Forty times a year a survey drone's pod needs a cross frame at the front end of its two side girders, to hold them upright and the thin shell in shape; the floor behind it carries 860 N of batteries in a hard landing, which the girders take. Heights are from the wing's chord plane and widths from the centreline: the shell's inner face lies 222 mm out at -206 and reaches down to -370, each girder has a lower tube from 154 to 174 at -300 to -285, a 1.5 mm web from 174.1 up to -142, and an upper tube from 175.7 to 195.7 at -157 to -142. Above the floor, at -279, the space between the girders stays free for hoses and hands, and a hatch seal lies on the shell down to -146.5.

The frame has little to carry but must fit a curved shell and six girder members, so I cut it from 9 mm plywood by laser. The thickness gives a good glue edge against the shell, and a change of contour needs only a new file. The laser cuts square while the shell widens aft, so on the flanks the gap grows from 0.2 mm at the front face to about 2 mm at the rear one: the epoxy there must be thickened to fill it.

Between the girders it stops level with the floor at -279. Outboard of them two horns rise to -151, which clears the seal by 4.5 mm. Tubes and webs pass through mortises with 0.15 mm of play, enough for glue. The upper tubes stand 9 mm above the horns, so their mortises are open notches. Four 46 mm holes below the floor save about 40 g.

The model, in build123d:

```python
"""Nose frame, drawn lying flat: X across from the centreline, Y up from the wing's chord plane, Z forward from the middle of its thickness."""

import math
from bisect import bisect
from collections import namedtuple
from functools import cache
from itertools import accumulate
from build123d import *

POD_WALL, BOOM_WALL = 1.5, 1.0  # fairings: girders and beams inside carry the loads
BOND = 0.2  # epoxy between a skin and what it is bonded to
SEAM = 0.1  # epoxy between two cut faces
DRAFT = math.tan(math.radians(1.5))
PLY = 6
POD = (
    (-1023, 9, -260, -242, -251, 2, 2),
    (-1016, 35, -277, -226, -251, 2, 2),
    (-996, 73, -298, -200, -249, 2.2, 2.1),
    (-920, 143, -337, -120, -235, 2.6, 2.3),
    (-780, 204, -366, -17, -215, 3.1, 2.5),
    (-600, 238, -375, 58, -197, 3.5, 2.7),
    (-420, 242, -376, 82, -185, 3.8, 2.9),
    (-200, 238, -375, 69, -180, 3.9, 3.1),
    (0, 231, -374, 55, -180, 3.9, 3.7),
    (100, 227, -372, 53, -180, 3.9, 5),
    (250, 220, -366, 41, -180, 3.9, 5),
    (450, 207, -349, 16, -180, 3.9, 4.8),
    (735, 170, -314, -40, -180, 3.7, 4),
)
HATCH_Z = -139
FRAME_T = 9
NOSE_FRAME_Y = -700
LONGERON, LONGERON_X, LONGERON_TOP, SILL_TOP = (20, 15, 1.2), 164, -285, -142  # the lower and the upper chord of each girder
GIRDER_T = 1.5
BEARER_T = 2
BEARER_TOP = -88
GIRDER_X, BEARER_X = LONGERON_X + LONGERON[0] / 2 + SEAM, LONGERON_X - LONGERON[0] / 2 - SEAM - BEARER_T  # their inboard faces
SILL_X, GIRDER_BOTTOM = GIRDER_X + GIRDER_T + SEAM + LONGERON[0] / 2, LONGERON_TOP - LONGERON[1]
FLOOR_Z = LONGERON_TOP + PLY
SEAT = (2 * GIRDER_X, 20, 30)
SEAT_TOP = -28
SEAT_BOLT_X = (115, 140)
SEAT_BOLT_Z = -47
TANK = (340, 375, 200)
TANK_R = 25
SWELL = 3
HEADER_Z = -200
HEADER_SCREW = 73
HEADER_POST_W = 30
RIVET_NUT_FLANGE = 1
SILL_SEAT = SILL_TOP + RIVET_NUT_FLANGE
LEGS = ((-276, -381), (454, -356))  # y and top face of the front and the rear pair
SPACER_H = 30
LEG_BEAM = (92, 35, 3)
LEG_BEAM_BOLTS = (-100, 0, 100)
MAIN_SPAR_Y = 195
REAR_SPAR_Y = 327.5
Z = Vector(0, 0, 1)
Bore = namedtuple("Bore", "at along d depth tap", defaults=[0])
sin, cos, tan = (lambda degrees, f=f: f(math.radians(degrees)) for f in (math.sin, math.cos, math.tan))


def across(v):
    return Vector(-v.X, v.Y, v.Z)


def pin(start, along, d, length):
    return Solid.make_cylinder(d / 2, length, Plane(start, z_dir=along))


def drill(bores):
    """A tapped hole is drawn at its major diameter."""
    add([pin(Vector(b.at) - Vector(b.along), b.along, b.tap or b.d, b.depth + 1) for b in bores], mode=Mode.SUBTRACT)


def through_plate(points, d, thickness):
    return [Bore((x, y, thickness / 2), -Z, d, thickness + d / 2 + 1) for x, y in points]


def patch(x0, x1, y0, y1, radius=0, mode=Mode.ADD):
    with Locations(((x0 + x1) / 2, (y0 + y1) / 2)):
        if radius:
            RectangleRounded(abs(x1 - x0), abs(y1 - y0), radius, mode=mode)
        else:
            Rectangle(abs(x1 - x0), abs(y1 - y0), mode=mode)


def rounds(points, d, mode=Mode.SUBTRACT):
    with Locations(*points):
        Circle(d / 2, mode=mode)


def smooth(curve, count):
    """A spline along curve(0) to curve(1)."""
    ends = [(curve(1e-4) - curve(0)) * 1e4, (curve(1) - curve(1 - 1e-4)) * 1e4]
    return Edge.make_spline([curve(k / count) for k in range(count + 1)], ends, parameters=[k / count for k in range(count + 1)], scale=False)


def solve(f, low, high):
    """Where the rising function f passes zero."""
    for _ in range(40):
        low, high = ((low + high) / 2, high) if f((low + high) / 2) < 0 else (low, (low + high) / 2)
    return (low + high) / 2


@cache
def fairing(rows):
    """Distance along the outline at each row, and slopes that never overshoot the rows."""
    steps = [math.hypot(b[0] - a[0], max(abs(v - u) for u, v in zip(a[1:4], b[1:4]))) for a, b in zip(rows, rows[1:])]
    rates = [[(v - u) / h for u, v in zip(a, b)] for a, b, h in zip(rows, rows[1:], steps)]
    inner = [[2 * p * q / (p + q) if p * q > 0 else 0 for p, q in zip(a, b)] for a, b in zip(rates, rates[1:])]
    return [0, *accumulate(steps)], [rates[0], *inner, rates[-1]]


def row_at(rows, run):
    runs, slopes = fairing(rows)
    k = min(max(bisect(runs, run) - 1, 0), len(rows) - 2)
    h = runs[k + 1] - runs[k]
    t = (run - runs[k]) / h
    return [(1 + 2 * t) * (1 - t) ** 2 * a + t * (1 - t) ** 2 * h * p + t * t * (3 - 2 * t) * b + t * t * (t - 1) * h * q for a, b, p, q in zip(rows[k], rows[k + 1], slopes[k], slopes[k + 1])]


def run_at(rows, y):
    return solve(lambda run: row_at(rows, run)[0] - y, 0, fairing(rows)[0][-1])


def inside(rows, run, angle, crown_draft=DRAFT):
    """A point of the shell's inner face, and its outward normal. Angle: -90 at the keel, 0 on the widest line, 90 at the crown."""
    wall = POD_WALL if rows is POD else BOOM_WALL

    def point(run, angle):
        y, half, keel, crown, mid, low, top = row_at(rows, run)
        high, n, lean = (crown - mid, top, crown_draft * min(max(top - 2.6, 0), 1)) if sin(angle) > 0 else (mid - keel, low, DRAFT)
        r = (abs(cos(angle)) ** n + abs(sin(angle)) ** n) ** (-1 / n)
        x = (half - wall) * r * cos(angle)
        return Vector(x, y, mid + (high - wall - lean * abs(x)) * r * sin(angle))

    here = point(run, angle)
    return here, (point(run + 0.01, angle) - here).cross(point(run, angle + 0.01) - point(run, angle - 0.01)).normalized()


def bulkhead(rows, y, thickness, crown_draft=DRAFT):
    """The outline (x, z) of a flat plate that is bonded into the shell at y."""
    ends = [run_at(rows, y + way * thickness / 2) for way in (-1, 1)]

    def curve(t):
        spots = [p - Vector(n.X, 0, n.Z).normalized() * BOND for p, n in (inside(rows, run, -89.98 + 179.96 * t, crown_draft) for run in ends)]
        p = min(spots, key=lambda p: math.hypot(p.X, p.Z - row_at(rows, ends[0])[4]))
        return Vector(p.X, p.Z)

    half = smooth(curve, 28)
    other = half.mirror(Plane.YZ)
    return Face(Wire([half, Edge.make_line(half @ 1, across(half @ 1)), other, Edge.make_line(across(half @ 0), half @ 0)]))


LEG_FRAMES, LEG_WEBS = ([y + way * (LEG_BEAM[0] + FRAME_T) / 2 for (y, _), way in zip(LEGS, ways)] for ways in ((-1, 1), (1, -1)))
SEAT_FRAMES = [y + way * (SEAT[1] + FRAME_T) / 2 for y, way in ((MAIN_SPAR_Y, -1), (REAR_SPAR_Y, 1))]
FRAMES_Y = (NOSE_FRAME_Y, LEG_FRAMES[0], *SEAT_FRAMES, LEG_FRAMES[1])
LEG_BEAM_BOLT_Z = 22
TANK_TOP = FLOOR_Z + TANK[2]
DUCT_TOP = SEAT_TOP - SEAT[2] - 2
SEAT_BOLTS = [side * x for side in (1, -1) for x in SEAT_BOLT_X]
REAR_WINDOW = (125, FLOOR_Z + 12, DUCT_TOP)
HEADER_BORES = through_plate([(0, HEADER_Z + way * HEADER_SCREW) for way in (1, -1)], 4.5, FRAME_T)


def plate(sketch, thickness):
    extrude(sketch, amount=thickness / 2, both=True)


def girder_ways(bearer=False):
    """Cuts a frame's mortises for longerons, girder webs and sills, and behind the tank for the engine bearers."""
    (width, height, _), play = LONGERON, 0.15
    for side in (1, -1):
        ways = [(LONGERON_X - width / 2, GIRDER_X, GIRDER_BOTTOM, LONGERON_TOP), (GIRDER_X, GIRDER_X + GIRDER_T, GIRDER_BOTTOM, SILL_TOP), (GIRDER_X, SILL_X + width / 2, SILL_TOP - height, SILL_TOP)]
        for x0, x1, z0, z1 in ways + [(BEARER_X, BEARER_X + BEARER_T, GIRDER_BOTTOM, BEARER_TOP)] * bearer:
            patch(side * (x0 - play), side * (x1 + play), z0 - play, z1 + play, mode=Mode.SUBTRACT)


@cache
def make_pod_frame(k):
    y, top = FRAMES_Y[k], (HATCH_Z - 12, HATCH_Z - 12, SEAT_TOP - 1, -19, -8)[k]
    with BuildPart() as former:
        with BuildSketch() as outline:
            add(bulkhead(POD, y, FRAME_T))
            patch(-300, 300, top, 200, mode=Mode.SUBTRACT)
            if k == 0:
                patch(-GIRDER_X, GIRDER_X, FLOOR_Z, 100, mode=Mode.SUBTRACT)
                rounds([(x, -325) for x in (-100, -35, 35, 100)], 46)
            elif k == 1:  # its upper beam carries the power tray
                patch(-GIRDER_X, GIRDER_X, top - 10, SILL_SEAT)
                patch(-148, 148, FLOOR_Z + 4, SILL_SEAT - 24, 30, Mode.SUBTRACT)
            elif k == 2:
                patch(-GIRDER_X - GIRDER_T, GIRDER_X + GIRDER_T, LONGERON_TOP, TANK_TOP - TANK_R, mode=Mode.SUBTRACT)
                patch(-GIRDER_X, GIRDER_X, FLOOR_Z, TANK_TOP + SWELL, TANK_R, Mode.SUBTRACT)
                patch(-58, 58, TANK_TOP - 20, DUCT_TOP, 6, Mode.SUBTRACT)
            elif k == 3:
                patch(-REAR_WINDOW[0], *REAR_WINDOW, 20, Mode.SUBTRACT)
            else:  # its post carries the header tank
                for side in (1, -1):
                    patch(side * HEADER_POST_W / 2, side * REAR_WINDOW[0], *REAR_WINDOW[1:], 20, Mode.SUBTRACT)
            if k in (2, 3):
                rounds([(x, -322) for x in (-100, -35, 35, 100)], 36)
                rounds([(x, SEAT_BOLT_Z) for x in SEAT_BOLTS], 6.6)
            if k in (1, 4):
                rounds([(x, LEGS[k > 1][1] + SPACER_H + LEG_BEAM_BOLT_Z) for x in LEG_BEAM_BOLTS], 6.6)
            for side in (1, -1) * (k == 4):
                patch(side * GIRDER_X, side * 300, GIRDER_BOTTOM - 0.15, SILL_TOP + 0.15, mode=Mode.SUBTRACT)
            girder_ways(k > 2)
        plate(outline.sketch, FRAME_T)
        if k == 4:
            drill(HEADER_BORES)
    return former.part


result = make_pod_frame(0)
```
